A toy's cross shaft turns two cranks, one at each side, that work its legs. x is measured outward from the middle of the shaft.

- Shaft: steel hexagon, 2 mm across flats, ending at x = 16. The two cranks must stand exactly opposite, and one design has to serve both ends.
- Bearing: 5.1 mm bore from x = 11.6 to 14.0, greased, in a housing split through the shaft's axis. Parts on the shaft bear against the crank's inner end at x = 10.5.
- Crank pin: 3 mm off the axis. It carries two links, each 2 mm thick with a 4.8 mm bore, between x = 16.9 and 21.4.
- Outside them a leg hub with a 4.2 mm bore runs to x = 25.8, where a 5.2 mm recess begins. The leg snaps on and must come off again.
- Torque: up to 12 mN m. Pulling off a leg takes 15 to 30 N along the shaft.
- 200,000 a year.

Pressing a leg off pulls the crank outward with up to 30 N, and I don't want the press fit to carry that. The hub therefore ends in a 6.4 mm flange behind the bearing; the split housing closes round it and takes the pull.

The crank is one PA6 moulding. Its hexagon bore is 1.92 mm across flats, pressed on over 5.5 mm, and a 0.9 mm floor stops the shaft. The bore's corners point along the crank arm, so two identical cranks fit opposite each other. The hub is moulded at 4.92 mm, as the pressed shaft and damp air swell it to about 5.0.

A 10.8 mm disc just covers the 4.6 mm journal for the links. Beyond it a 4 mm split pin takes the leg. Its prongs are 1.4 mm thick and bend 0.3 mm over 5.7 mm. They are D-shaped, with the outer face 0.82 mm from the neutral axis: 3 × 0.82 × 0.3 / 5.7² = 2.3% strain. Their first 0.9 mm lies in the thicker journal and bends less, which brings the peak, at the journal's end, to about 2.5%. PA6 stands that. The mould parts through both axes, so the barbs draw.

The part in FreeCAD (millimetres):

```python
"""Crank. It is drawn with x = 0 at the disc's inner face, 14.3 from the middle of the shaft, and the crank pin toward +y. The constants that end in _X are measured from the middle of the shaft."""

import math
import FreeCAD as App
import Part
from FreeCAD import Vector

PLAY = 0.2  # in moulded pivots, on diameter and endwise
TIGHT = 0.08
LEAD_IN = 0.3
CRANK_R, CRANK_D, CRANK_X, CRANK_T = 3, 10.8, 14.3, 2.6
CRANK_HUB_D, CRANK_HUB_X, CRANK_FLOOR = 5, 10.5, 0.9  # the hubs are the shaft's journals, and the shaft's ends stop on their floors
CRANK_HUB_GROWTH = 0.08  # a hub is moulded so much smaller: the pressed shaft and damp air bring it to size
CRANK_FLANGE_D = 6.4  # behind the bearing, it keeps the crank in the housing when a leg is pulled off
BEARING_X = 11.6
END_FLOAT = 0.3
PIVOT_D = 4
SLIT = 1.2
PIN_BARB = 0.3
PIVOT_RAMP = 60
PIVOT_TIP = 1
JOURNAL_D = 4.6  # of the crank pin, under the links
LINK_T = 2
LEG_X = 22.4  # inner face of the leg hub; its sleeve reaches 1 further in
HUB_D = 7
HUB_L = 4
HUB_RECESS = 0.6
SHAFT_AF = 2

X = Vector(1, 0, 0)


def peg(d, foot, tip, lead_in=0.4):
    """A straight peg with a lead-in at its tip."""
    way = tip - foot
    part = Part.makeCylinder(d / 2, way.Length, foot, way)
    rim = [e for e in part.Edges if e.CenterOfMass.distanceToPoint(tip) < 1e-4]
    return part.makeChamfer(lead_in, rim)


def hex_bore(af, mouth, end, reach=1):
    """A hexagon along +x for the cross shaft, its corners toward +y and -y, with a lead-in."""
    corner = af / 2 / math.cos(math.radians(30))
    r = corner + 0.15
    points = [Vector(mouth, corner * math.cos(math.radians(a)), corner * math.sin(math.radians(a))) for a in range(0, 360, 60)]
    hexagon = Part.Face(Part.makePolygon(points + points[:1]))
    hole = hexagon.extrude(X * (end - mouth))
    entry = Part.makeCylinder(r, reach, Vector(mouth - reach, 0, 0), X)
    cone = Part.makeCone(r, af / 2 - 0.1, 1.5 * LEAD_IN, Vector(mouth, 0, 0), X)
    return hole.multiFuse([entry, cone]).removeSplitter()


def split_pin(d, grip, ramp=PIVOT_RAMP, tip=PIVOT_TIP):
    """A snap pin along +x. Its two barbs, at +y and -y, catch behind an eye that ends at grip, and let go under a firm pull."""
    reach, run = d / 2 + PLAY / 2 + PIN_BARB, 1 / math.tan(math.radians(ramp))
    sections = []
    for x, across, up in (
        (0, d / 2, d / 2),
        (grip - run * PLAY / 2, d / 2, d / 2),
        (grip + run * PIN_BARB, reach, d / 2),
        (grip + run * PIN_BARB + 0.2, reach, d / 2),
        (grip + tip, d / 2 - 0.1, d / 2 - 0.3),
    ):
        top, bottom = Vector(x, 0, up), Vector(x, 0, -up)
        sections.append(Part.Wire([
            Part.Arc(top, Vector(x, across, 0), bottom).toShape(),
            Part.Arc(bottom, Vector(x, -across, 0), top).toShape(),
        ]))
    return Part.makeLoft(sections, True, True)


def slit(start, end):
    """The slit that leaves a snap pin its two prongs, round at its root."""
    root = start + SLIT / 2
    gap = Part.makeBox(end - root, SLIT, 2 * HUB_D, Vector(root, -SLIT / 2, -HUB_D))
    return gap.fuse(Part.makeCylinder(SLIT / 2, 2 * HUB_D, Vector(root, 0, -HUB_D))).removeSplitter()


def crank_bore(reach=1):
    """Its corners point along the arm, so that two like cranks stand opposite."""
    return hex_bore(SHAFT_AF - TIGHT, CRANK_HUB_X - CRANK_X, CRANK_T - CRANK_FLOOR, reach)


grip, journal = LEG_X + HUB_L - HUB_RECESS + PLAY / 2 - CRANK_X - CRANK_T, 2 * (LINK_T + PLAY)
hub_end = Vector(CRANK_HUB_X - CRANK_X, 0, 0)
pivot = Vector(CRANK_T, CRANK_R, 0)

disc = Part.makeCylinder(CRANK_D / 2, CRANK_T, Vector(0, 0, 0), X)
disc = disc.makeFillet(0.3, [e for e in disc.Edges if isinstance(e.Curve, Part.Circle)])
hub = Part.makeCylinder((CRANK_HUB_D - CRANK_HUB_GROWTH) / 2, CRANK_X - CRANK_HUB_X, hub_end, X)
flange = peg(CRANK_FLANGE_D, hub_end, Vector(BEARING_X - END_FLOAT - CRANK_X, 0, 0), 0.15)
crank = disc.fuse(hub).fuse(flange).removeSplitter()

pin = split_pin(PIVOT_D, grip)
pin = pin.fuse(peg(JOURNAL_D, Vector(-0.5, 0, 0), Vector(journal, 0, 0), 0.15))
pin = pin.cut(slit(journal - 0.9, grip + 3))
crank = crank.fuse(pin.translated(pivot)).removeSplitter()

crank = crank.cut(crank_bore())

result = crank.removeSplitter()
Part.show(result)
```
